A glove's back is hidden by a cloth cover; please design the piece that closes it under the wrist.

Measure from the knuckles: x forward, y toward the thumb, z up. Your piece meets the cover in the plane z = -28. There the cover, with its folds, is 78 mm wide at x = -124 (y = -25 to 53), about 77 mm at x = -74 (y = -39 to 38), and about 86 mm at x = -54 (y = -47 to 39). It is sewn to you along the thumb's side, and hooks shut along the little finger's side from x = -130 to -66.

Under the wrist your piece is stitched to a strap whose lower face is at z = -42. The ball of the thumb starts at x = -58 and must move freely. The raw edges will be bound with tape. It is worn for whole sessions and opened each time. We need 50 a year.

This piece must lie close to a wrist that moves, so I make it of black stretch twill, 1 mm thick. Flat cloth would pucker round the sides, so it is steamed onto a block and then trimmed.

Its section is a shallow tray: nearly flat underneath, at the strap's level, where the stitches need full contact, and turning up quickly at the sides to meet the cover 14 mm higher.

The front edge is cut on a slant. On the little finger's side it reaches forward to x = -42; toward the thumb it curves back to about -68, behind the ball of the thumb. The rear edge slants too, from about -137 on the little finger's side to -112 on the thumb's. So the side that hooks shut is about 94 mm long, enough for the 64 mm of hook tape, and the sewn side is about 44 mm.

The part in CadQuery (millimetres):

```python
"""Cover flap."""

import math
import cadquery as cq

PALM_BACK = -2.5
CUFF_R = 16
CUFF_CORE = [(6.5, 3), (-6.5, 3), (-10, 0), (-6.5, -3), (6.5, -3), (10, 0)]
STRAP_T = 1.5
TWILL, HEM_W = 1, 6  # stretch twill with a napped back; the tape that binds its edges
COVER_SEAM, COVER_FULL = -28, 2.7
FLAP_LEVEL, FLAP_FULL = PALM_BACK - 2 * (CUFF_R + CUFF_CORE[0][1]) - STRAP_T, 5  # the flap lies flat against the wrist strap
COVER_FROM, COVER_STEP = -144, 10
COVER_ROWS = [
    (-25, 60, -1, 2.5),
    (-25, 56, 0, 2.5),
    (-25, 53, 1, 2.5),
    (-26, 49, 3, 2.5),
    (-30, 45, 6, 2.5),
    (-32, 41.5, 10, 2.5),
    (-36, 39, 13, 2.5),
    (-39, 36, 15, 2.4),
    (-41, 36, 17, 2.4),
    (-45, 39.5, 19, 2.6),
    (-51, 46, 20, 2.8),
    (-54.5, 49, 21, 2.8),
    (-56, 52, 22, 2.9),
    (-55.5, 53, 22, 2.3),
    (-54, 53, 21, 2),
]
FOLD_SPAN = 38
FOLDS = [
    (-35, -27, -22, -1.3, 0, 3.5),
    (-48, -39, -32, -1, 0, 4),
    (-63, -63, -50, -1.8, 0, 4),
    (-75, -73, -59, 2.2, 2.4, 2.4),
    (-80, -82, -72, 1.8, 1.2, 2.2),
    (-87, -93, -88, 0, 2.2, 3.5),
    (-107, -112, -105, 0, -1.2, 4),
]
CUFF_EDGE = [(-110, 62), (-112, 46), (-115, 32), (-123, 14), (-132, -1), (-136, -17), (-137, -66)]
PALM_EDGE = [(-66, 62), (-68, 34), (-64, 14), (-52, -2), (-44, -18), (-42, -40), (-42, -66)]  # leaves the ball of the thumb free


def ease(t):
    t = min(max(t, 0), 1)
    return t * t * (3 - 2 * t)


def mix(a, b, t):
    return a + (b - a) * t


def steps(start, end, step):
    count = round((end - start) / step)
    return [mix(start, end, k / count) for k in range(count + 1)]


def lifted(face, by):
    """The face that stands off a face(u, v) along its normal."""

    def point(u, v, nudge=0.001):
        normal = (face(u + nudge, v) - face(u - nudge, v)).cross(face(u, v + nudge) - face(u, v - nudge))
        return face(u, v) + normal.normalized() * by

    return point


def layer(low, high, along, across):
    """The solid between two faces, lofted through its lengthwise sections."""

    def strands(v):
        return [cq.Edge.makeSpline([face(u, v) for u in along], parameters=along) for face in (low, high)]

    def section(under, over):
        return cq.Wire.assembleEdges(
            [
                under,
                cq.Edge.makeLine(under.endPoint(), over.endPoint()),
                over,
                cq.Edge.makeLine(over.startPoint(), under.startPoint()),
            ]
        )

    loft = cq.Solid.makeLoft([section(*strands(v)) for v in across])
    skins = [skin for skin in loft.Faces() if skin.geomType() == "BSPLINE"]  # without flat end caps
    rims = [cq.Face.makeRuledSurface(*strands(v)) for v in (across[0], across[-1])]
    return cq.Solid.makeSolid(cq.Shell.makeShell(skins + rims))


def cloth(face, along, across, under, over):
    return layer(lifted(face, under), lifted(face, over), along, across)


COVER_TO = COVER_FROM + COVER_STEP * (len(COVER_ROWS) - 1)


def cover_row(x):
    """The cover's row at any x, on a smooth curve through the given ones."""
    at = (x - COVER_FROM) / COVER_STEP
    k = min(max(math.floor(at), 0), len(COVER_ROWS) - 2)
    t, near = at - k, [COVER_ROWS[min(max(k + i, 0), len(COVER_ROWS) - 1)] for i in (-1, 0, 1, 2)]
    return [b + t * (c - a + t * (2 * a - 5 * b + 4 * c - d + t * (3 * (b - c) + d - a))) / 2 for a, b, c, d in zip(*near)]


def cover_point(x, angle):
    """The cover's inner face; the angle runs from the little finger's side over the back, or, negative, under the wrist."""
    y0, y1, top, shoulder = cover_row(x)
    across, up = -math.cos(math.radians(angle)), math.sin(math.radians(angle))
    full = FLAP_FULL if angle < 0 else shoulder if angle < 90 else COVER_FULL
    reach = (abs(across) ** full + abs(up) ** full) ** (-1 / full)
    y, z = mix(y0, y1, (1 + reach * across) / 2), reach * abs(up) * ((top if up > 0 else FLAP_LEVEL) - COVER_SEAM)
    side, fold = y / FOLD_SPAN, 0
    for thumb, middle, little, thumb_height, little_height, half in FOLDS:
        line = middle + side * (thumb - little) / 2 + side**2 * ((thumb + little) / 2 - middle)
        fold += mix(little_height, thumb_height, ease((side + 1) / 2)) * math.exp(-(((x - line) / half) ** 2))
    fold *= ease(1 + 2 * up)  # the folds run out on the flap
    return cq.Vector(x, y + fold * across, COVER_SEAM + z + fold * up)


def cover_plan(rear, front):
    """The outline between two edges, seen from the back of the hand."""
    return (
        cq.Workplane("XY", origin=(0, 0, COVER_SEAM))
        .spline(rear)
        .lineTo(*front[-1])
        .spline(front)
        .moveTo(*front[0])
        .lineTo(*rear[0])
        .wire()
    )


ends = [x for x, y in CUFF_EDGE + PALM_EDGE]
along = steps(max(min(ends) - HEM_W, COVER_FROM), min(max(ends) + HEM_W, COVER_TO), 1.5)

twill = cq.Workplane(obj=cloth(cover_point, along, steps(-180, 0, 6), 0, TWILL)).intersect(
    cover_plan(CUFF_EDGE, PALM_EDGE).extrude(-COVER_FROM, both=True)
)

result = twill
```
